The battery of a handheld pipette controller goes in from the rear of its barrel. This cover closes the opening and holds the battery against its contacts. Distances are forward from the barrel's rear face and down from its top.
- Opening: 27.1 mm wide, open at the top, sill 19.6 mm down.
- Side grooves: 3.6 to 5.1 mm forward, floors 28.8 mm apart, closed 17.4 mm down. Each floor has a bump 0.5 mm high, 12.3 mm down, with flanks of 22°.
- Battery: 26 mm wide, from 2.5 to 19.5 mm down. Its end belongs 5 mm forward, but two contacts push it up to 3 mm further back, with 3.3 N each at the end.
- The user slides the cover up and off with a thumb, without tools; fitting it must also push the battery home.
- Outside flush with the barrel, which is 30.6 mm wide with rounded edges.
- Wiped with 70% ethanol. 20,000 a year.

Sliding the cover down has to do two jobs: drive the battery in by 3 mm against 2 x 3.3 = 6.6 N, and latch. A ramp at the foot does the first. It runs 3.4 mm forward over 4.2 mm of height, so it starts behind the battery's end even when that stands fully out.

For the latch, a 1.3 mm tongue runs down each side in the housing's groove and takes the battery's push along its length. Each tongue has a notch for the bump, which overlaps it by 0.35 mm. To pass the bumps the tongues must move inward. The cover is therefore a channel, open at its foot, whose back, 1.6 mm thick at most, can bend. A wall across the foot would brace the sides apart.

Two ribs inside, 12.7 mm apart, reach forward to the battery's end and bear on it. A sunk triangle with cross ribs points up, to show the way off and give the thumb a hold. PA6, injection moulded, stands the repeated bending and the ethanol. The slide-off force is to be tested.

CAD program (CadQuery, mm):

```python
"""Battery cover. A channel that is open at its foot, so that its back bends and lets the tongues spring over the catches.

x runs rearward, with the barrel's rear face at 103.5; y runs up from the barrel's top, and z sideways from its middle."""

import math
import cadquery as cq

DRAFT = 0.6  # degrees, on the cover's sides and foot
HALF = 15.3
FLANK = math.tan(math.radians(1))
REAR = 103.5
REACH, WIDTH, TOP_DEPTH, REAR_DEPTH = 3.5, 4, 4, 4.5  # of the housing's rounding at its top rear corner
BAY_FLOOR = -19.5
COVER_X, COVER_Z, TONGUE_L, TONGUE_Z = 98.5, 13.4, 1.3, 14.25
COVER_FOOT = BAY_FLOOR + 0.1
COVER_T = 1.3
COVER_RAMP, CATCH_Y, CATCH = (3.4, 4.2), -12.3, 0.35
STUD_Z = 6.35


def bend(top, rear):
    """The outline's top rear corner as control points, with the top and the rear edge each at its (inset, z)."""
    (i, z), (j, h) = top, rear
    x, y = REAR - j, -i
    run, fall = max(REACH - j, 1), max(REACH - i, 1)
    points = [(x - run, y, z), (x - 0.42 * run, y, z), (x, y - 0.42 * fall, h), (x, y - fall, h)]
    return [cq.Vector(*p) for p in points]


def blend(points, shares):
    """The weighted mean of some points."""
    total = sum(shares)
    return sum((p * (s / total) for p, s in zip(points, shares)), cq.Vector(0, 0, 0))


def form():
    """Half of the housing's outer body, from z = 0, around its top rear corner."""
    top, rear = HALF - TOP_DEPTH, HALF - REAR_DEPTH
    edge, crest = (FLANK * HALF, HALF), (WIDTH + FLANK * HALF, HALF)
    bends = [
        bend((0, 0), (0, 0)),
        bend((FLANK * top, top), (FLANK * rear, rear)),
        bend(edge, edge),
        bend(crest, crest),
    ]

    def profile(u):
        # The flank's foot, a little below z = 0, and the control points of the rounding
        shares = ((1 - u) ** 3, 3 * u * (1 - u) ** 2, 3 * u**2 * (1 - u), u**3)
        foot, a, b, c = [blend(points, shares) for points in bends]
        return foot - (a - foot) * 0.1, a, b, c

    def inner(u):
        # The inner corners of the section at an end of the bend
        foot, _, b, c = profile(u)
        return foot + (c - b) * 1.35, b + (c - b) * 1.35

    first, last = inner(0), inner(1)

    def section(u, weight=0.75, steps=8):
        foot, a, b, c = profile(u)
        low, high = [p * (1 - u) + q * u for p, q in zip(first, last)]
        params = [k / steps for k in range(steps + 1)]
        arc = [blend((a, b, c), ((1 - t) ** 2, 2 * weight * t * (1 - t), t**2)) for t in params]
        rounding = cq.Edge.makeSpline(
            arc,
            tangents=[(b - a) * (2 * weight), (c - b) * (2 * weight)],
            parameters=params,
            scale=False,
        )
        return cq.Wire.assembleEdges([
            cq.Edge.makeLine(foot, a),
            rounding,
            cq.Edge.makeLine(c, high),
            cq.Edge.makeLine(high, low),
            cq.Edge.makeLine(low, foot),
        ])

    # The bend, with the straight top and rear on either side of it
    sections = [section(k / 12) for k in range(13)]
    corner = cq.Solid.makeLoft(sections)
    along_top = cq.Solid.extrudeLinear(sections[0], [], cq.Vector(-5, 0, 0))
    along_rear = cq.Solid.extrudeLinear(sections[-1], [], cq.Vector(0, -25, 0))
    half = cq.Workplane("XY", origin=(90, -35, 0)).box(20, 40, HALF + 1, centered=False)
    return (
        cq.Workplane(obj=corner)
        .union(cq.Workplane(obj=along_top), tol=1e-4)
        .union(cq.Workplane(obj=along_rear), tol=1e-4)
        .intersect(half)
    )


def cover_catch(play=0):
    # A bump on the floor of each groove, which snaps into a notch of the cover's tongue
    return (
        cq.Workplane("YZ", origin=(COVER_X - 1, CATCH_Y, TONGUE_Z - CATCH - play))
        .polyline([(-0.15, 0), (0.15, 0), (2.15, 0.8), (-2.15, 0.8)])
        .close()
        .extrude(TONGUE_L + 2)
    )


def cover_ramp():
    # What lies before the ramp at the cover's foot, which pushes the battery in as the cover slides down
    run, rise = COVER_RAMP
    return (
        cq.Workplane("XY", origin=(COVER_X, COVER_FOOT, 0))
        .polyline([(-run, 2 * rise), (-run, -20), (run, -20), (run, 0)])
        .close()
        .extrude(2 * HALF, both=True)
    )


apex, foot, spread, depth, hollow = -3.5, -16.5, 8.5, 0.6, COVER_RAMP[0]

cover = (
    cq.Workplane("YZ", origin=(COVER_X, COVER_FOOT + 25 / 2, 0))
    .rect(25, 2 * COVER_Z)
    .extrude(6, taper=DRAFT)
)
tongue = cq.Workplane("XY", origin=(COVER_X, COVER_FOOT, 0)).box(
    TONGUE_L, 3 - COVER_FOOT, TONGUE_Z, centered=False
)
cover = cover.union(tongue).intersect(form())

# Hollow, but for a rib on each side that the battery bears on
side = COVER_Z - COVER_T
for low, high in ((-side, STUD_Z - 0.4), (STUD_Z + 0.4, side)):
    room = (
        cq.Workplane("YZ", origin=(COVER_X, -COVER_T - 0.3 - 25 / 2, (low + high) / 2))
        .rect(25, high - low)
        .extrude(hollow, taper=1)
    )
    cover = cover.cut(room)
cover = cover.cut(cover_ramp()).cut(cover_catch(0.05))

# Sunk arrow with ribs for the thumb
arrow = [(apex, 0), (foot, spread), (foot, -spread)]
ribs = (
    cq.Workplane("YZ", origin=(REAR - depth, (apex + foot) / 2 - 0.6, 0))
    .rarray(1.3, 1, 8, 1)
    .rect(0.6, 20)
    .extrude(2)
)
grooves = cq.Workplane("YZ", origin=(REAR - depth, 0, 0)).polyline(arrow).close().extrude(2).cut(ribs)
sunk = cq.Workplane("YZ", origin=(REAR - depth / 2, 0, 0)).polyline(arrow).close().extrude(2)
cover = cover.cut(sunk).cut(grooves)

result = cover.mirror("XY", union=True)
```
